Twelve magnets circle the stator of a small drone motor. A ring behind them must carry their flux from pole to pole and hold them against spin. Heights are above the motor's mounting face.

- Magnets: 3 mm wide, 6 mm tall, from 4.2 to 10.2 mm; their backs lie on a 19.15 mm circle and are bonded. Field at their faces is about 1.2 T. Each weighs 0.24 g.
- Above: an aluminium rotor top with a 19.26 mm h7 spigot, from 9 to 11 mm, and a shoulder at 11 mm. Up to 10.2 mm the spigot is notched for the magnets, so that twelve fingers stand between them. Its rim will be matched to the ring's outside.
- Below: motor leads that reach 2.8 mm high.
- Speed: up to 50,400 rpm, unloaded on a full pack of 16.8 V.
- Every gram counts, since the ring sits at the end of a slender arm.
- Damp grass and dust.
- Yearly need: 8,000.

Flux sets the wall. Half of each magnet's flux turns each way, so a 0.8 mm wall, 7.4 mm tall, carries 1.2 x 3 x 6 / 2 / (0.8 x 7.4) = 1.8 T. Mild steel can still carry that. A 0.6 mm wall would need 2.4 T, beyond saturation, and a thicker one adds mass at the arm's tip.

Spin adds little stress: at full speed the magnets and the ring's own mass stretch it with about 41 MPa.

It is turned from S235 tube in one chucking, so bore and outside run true. The bore is 19.2 mm H7, a press fit on the spigot, and is gauged before nickel plating, which keeps rust off. The lower edge stops at 3.6 mm, covering the magnets and clearing the leads by 0.8 mm. Chamfers of 0.2 mm lead the spigot in.

CAD program (OpenSCAD, mm):

```openscad
// Flux ring. Its lower edge is at z = 0, which is 3.6 mm above the motor's mounting face.

$fn = 96;

LEAD_IN = 0.2;
BELL_D = 20.8;
RING_BORE = 19.2;
RING_Z = 3.6;
RING_TOP = 11;

module ring(bore, outside, height, lead_in) {
    inner = bore / 2;
    outer = outside / 2;
    rotate_extrude()
        polygon([
            [inner + lead_in, 0],
            [outer - lead_in, 0],
            [outer, lead_in],
            [outer, height - lead_in],
            [outer - lead_in, height],
            [inner + lead_in, height],
            [inner, height - lead_in],
            [inner, lead_in]
        ]);
}

ring(RING_BORE, BELL_D, RING_TOP - RING_Z, LEAD_IN);
```
